Sliding rod of a small oil-filled shock absorber, eight per truck, 40,000 a year. It carries the damping piston and joins it to the lower mount.

Measure from the inner floor of the cylinder, with the truck standing. Below it, two soft silicone rings of 3 mm bore lie between 3.4 and 8 mm, and the guide's lower face is at 9.5. The nylon mount's top is at 28.5; its middle is free for a joint 9 mm deep. Above the floor the piston is 2.5 mm thick, with a 3.1 mm bore. The lowest thing on the rod must stop against the floor after 2 mm of extension. In compression the mount rises 19 mm, until it meets the guide.

At full extension the rod holds about 5 N; at full compression the mount itself takes the load. The lower part is out in meltwater and grit, and oil must not leak.

Leakage decides most of this. The rod runs through soft rings and comes out into wet grit, so I use stainless 303 ground bar of 3 mm, and leave the sliding surface as ground, then polished.

The piston sits between two spring clips, in grooves 2.3 mm across and 0.65 wide. They are cut 1.2 and 4.35 mm from the upper end, which leaves 2.5 mm between them for the piston. The lower clip is the extension stop, 2 mm above the floor. With 5 N to hold, clips are enough, and the piston can be changed.

The lower end has an M3 thread 8 mm long, of which 7.5 goes into the mount. At full compression the thread's top stands 9 mm below the floor, inside the guide but 1 mm short of the seals' housing, so in use it never touches a ring. That makes the rod 43 mm long. Thread and grooves are all turned from the bar, and 303 cuts cleanly.

In assembly both rings must pass the thread, whose crests can cut them, and a cut ring leaks. So the rod goes into the cylinder first, with its piston on. Then a thin, smooth cap goes over the thread, the oiled rings slide up over it, and the cap comes off before the guide goes on.

The model, in FreeCAD:

```python
"""Shock rod, upright as in the standing truck. z = 0 is the shock's upper eye, 49 mm above the cylinder's inner floor; BODY_FLOOR, ROD_TOP and the grooves are depths below that eye."""

import FreeCAD as App
import Part
from FreeCAD import Vector

BODY_FLOOR = 49
ROD_D = 3
ROD_TOP = 42
ROD_LENGTH = 43
PISTON_THICK, CLIP_THICK, CLIP_GROOVE = 2.5, 0.6, 2.3
SHOCK_DROOP = 2

PISTON_LOW = BODY_FLOOR - SHOCK_DROOP - CLIP_THICK - 0.05
ROD_GROOVES = (PISTON_LOW - PISTON_THICK, PISTON_LOW + CLIP_THICK + 0.05)  # their lower walls

r, end = ROD_D / 2, -ROD_TOP - ROD_LENGTH
shaft = Part.makeCylinder(r, ROD_LENGTH, Vector(0, 0, end))
shaft = shaft.makeChamfer(0.3, [e for e in shaft.Edges if isinstance(e.Curve, Part.Circle)])
for z in ROD_GROOVES:
    base = Vector(0, 0, -z)
    ring = Part.makeCylinder(r + 1, CLIP_THICK + 0.05, base)
    ring = ring.cut(Part.makeCylinder(CLIP_GROOVE / 2, CLIP_THICK + 0.05, base))
    shaft = shaft.cut(ring)

result = shaft
Part.show(result)
```
